Above each of a pool robot's two pumps, this piece turns 70 litres of water a minute from upward to level and throws it out as a jet of about 3 N, the robot's only drive. Taking the pump's axis and the foot's seat as datums, the seat is 46.6 mm across round a 41.6 mm shroud, the outlet lies 55 mm ahead, 43 mm wide and from 14 to 36 mm high, and a cover presses down at 36 mm; no more than 24 mm is free behind the axis. A flap 25.2 mm wide, 17.9 mm long and 1.2 mm thick must hang in the passage on a 2.4 mm pivot, 30 mm long, 29.5 mm ahead and 34.5 mm up, open to 80 degrees with the jet and shut against back flow; 60,000 are needed a year.

Thrust is mass flow times speed, so the passage narrows to a throat of about 26 x 16.5 mm: 1.17 l/s through 426 mm² gives 2.7 m/s and 1.17 x 2.7 = 3.2 N. Beyond it the mouth flares to fill the outlet. The elbow's roof is rounded inside with 7.7 mm to help the water round.

At the flap, the floor steps down by 1.3 mm. The hanging flap shuts against this sill and overlaps it by 0.9 mm. The flap drops in through a slot in the roof, with its pivot in grooves that are open upward, and the cover closes them. The slot's front edge stops the flap at 80 degrees.

ASA suits sun and pool water. The elbow draws off a core from below, and the throat widens outward, so one slide forms the whole nozzle. The foot drops into the pump's seat with 0.2 mm of play on each side.

The model, in FreeCAD:

```python
"""Duct. The origin lies on the pool's floor under the middle of the robot: the pump's axis stands at y = -29, the foot's seat is at z = 143, and the outlet faces -y."""

import math
import FreeCAD as App
import Part
from FreeCAD import Vector

DECK_Z = 144
OUTLET_W, OUTLET_Z, OUTLET_TOP, OUTLET_R = 43, 157, 179, (84.6, 83.4)  # the rear outlet is like the front one
THROAT_W, JET_FLAP_Y, JET_FLAP_Z, JET_FLAP_T, JET_FLAP_PIN_D, JET_FLAP_OPEN = 26, 58.5, 177.5, 1.2, 2.4, 80
PUMP_Y = 29
SHROUD_D = 41.6


def passage(*sections):
    """A loft along -y through (distance from the middle, half width below, half width above, bottom, top)."""
    wires = []
    for far, below, above, low, high in sections:
        points = [Vector(-below, -far, low), Vector(below, -far, low), Vector(above, -far, high), Vector(-above, -far, high)]
        wires.append(Part.makePolygon(points + points[:1]))
    return Part.makeLoft(wires, True, True)


def nozzle_bore():
    """The throat, the sill that the flap shuts on, and the flared mouth."""
    half, sill, mouth = THROAT_W / 2, JET_FLAP_Y - JET_FLAP_T / 2, OUTLET_W / 2 - 1.7
    throat = passage((PUMP_Y, half - 0.4, half - 0.4, OUTLET_Z + 3.8, OUTLET_TOP - 2.4), (sill, half - 0.05, half - 0.05, OUTLET_Z + 3.5, OUTLET_TOP - 2.05))
    flare = passage((sill, half, half, OUTLET_Z + 2.2, OUTLET_TOP - 2), (JET_FLAP_Y + 3, half + 0.1, half + 0.1, OUTLET_Z + 2.1, OUTLET_TOP - 1.95),
                    (81, mouth, mouth, OUTLET_Z + 1.6, OUTLET_TOP - 1.6), (110, mouth + 3, mouth + 3, OUTLET_Z + 1, OUTLET_TOP - 1.1))
    return throat.fuse(flare)


def flap_slot():
    """The flap drops in here; the slot's front edge stops it when it is open."""
    angle = math.radians(JET_FLAP_OPEN)
    reach = ((JET_FLAP_Z - OUTLET_TOP + 1.9) * math.sin(angle) + JET_FLAP_T / 2) / math.cos(angle)
    width = THROAT_W - 0.2
    slot = Part.makeBox(width, reach + 1.4, 5, Vector(-width / 2, -JET_FLAP_Y - reach, OUTLET_TOP - 3))

    x, y, r = -THROAT_W, -JET_FLAP_Y, (JET_FLAP_PIN_D + 0.2) / 2
    low, high = JET_FLAP_Z + 0.1, JET_FLAP_Z + 4.1
    pin_slot = Part.Wire([
        Part.Arc(Vector(x, y - r, low), Vector(x, y, low - r), Vector(x, y + r, low)).toShape(),
        Part.LineSegment(Vector(x, y + r, low), Vector(x, y + r, high)).toShape(),
        Part.Arc(Vector(x, y + r, high), Vector(x, y, high + r), Vector(x, y - r, high)).toShape(),
        Part.LineSegment(Vector(x, y - r, high), Vector(x, y - r, low)).toShape(),
    ])
    return slot.fuse(Part.Face(pin_slot).extrude(Vector(2 * THROAT_W, 0, 0)))


def neck_outline(z, inset):
    """The neck seen from above, at the height z."""
    half, mouth = THROAT_W / 2 + 2.3, OUTLET_W / 2
    side = [(half, PUMP_Y), (half, JET_FLAP_Y + 3), (mouth, 81), (mouth + 0.2, 86)]
    points = [Vector(w - inset, -far, z) for w, far in side] + [Vector(inset - w, -far, z) for w, far in reversed(side)]
    return Part.makePolygon(points + points[:1])


def dome(body, radius):
    """Rounds the top rim of a body on the pump's axis, and turns its seam towards the outlet."""
    top = body.BoundBox.ZMax
    rim = [e for e in body.Edges if e.BoundBox.ZMin > top - 1]
    rounded = body.makeFillet(radius, rim)
    rounded.rotate(Vector(0, -PUMP_Y, 0), Vector(0, 0, 1), -90)
    return rounded


def make_duct():
    """The front one, in place: an elbow from the shroud to the outlet."""
    r = SHROUD_D / 2
    neck = Part.makeLoft([neck_outline(OUTLET_Z, 0), neck_outline(OUTLET_TOP, 0.3)], True, True)
    neck = neck.common(Part.makeCone(OUTLET_R[0], OUTLET_R[1], OUTLET_TOP - OUTLET_Z, Vector(0, 0, OUTLET_Z)))

    foot = Part.makeCone(r + 2.3, r + 2.5, OUTLET_Z - DECK_Z + 1, Vector(0, -PUMP_Y, DECK_Z - 1))
    hood = Part.makeCone(r + 2.5, r + 2, OUTLET_TOP - 0.3 - OUTLET_Z, Vector(0, -PUMP_Y, OUTLET_Z))
    cavity = Part.makeCone(r + 0.1, r - 0.4, OUTLET_TOP - 2.6 - (DECK_Z - 2), Vector(0, -PUMP_Y, DECK_Z - 2))

    duct = neck.fuse(dome(foot.fuse(hood), 10)).removeSplitter()
    duct = duct.cut(dome(cavity, 7.7))
    duct = duct.cut(nozzle_bore()).cut(flap_slot())
    return duct.removeSplitter()


result = make_duct()
Part.show(result)
```
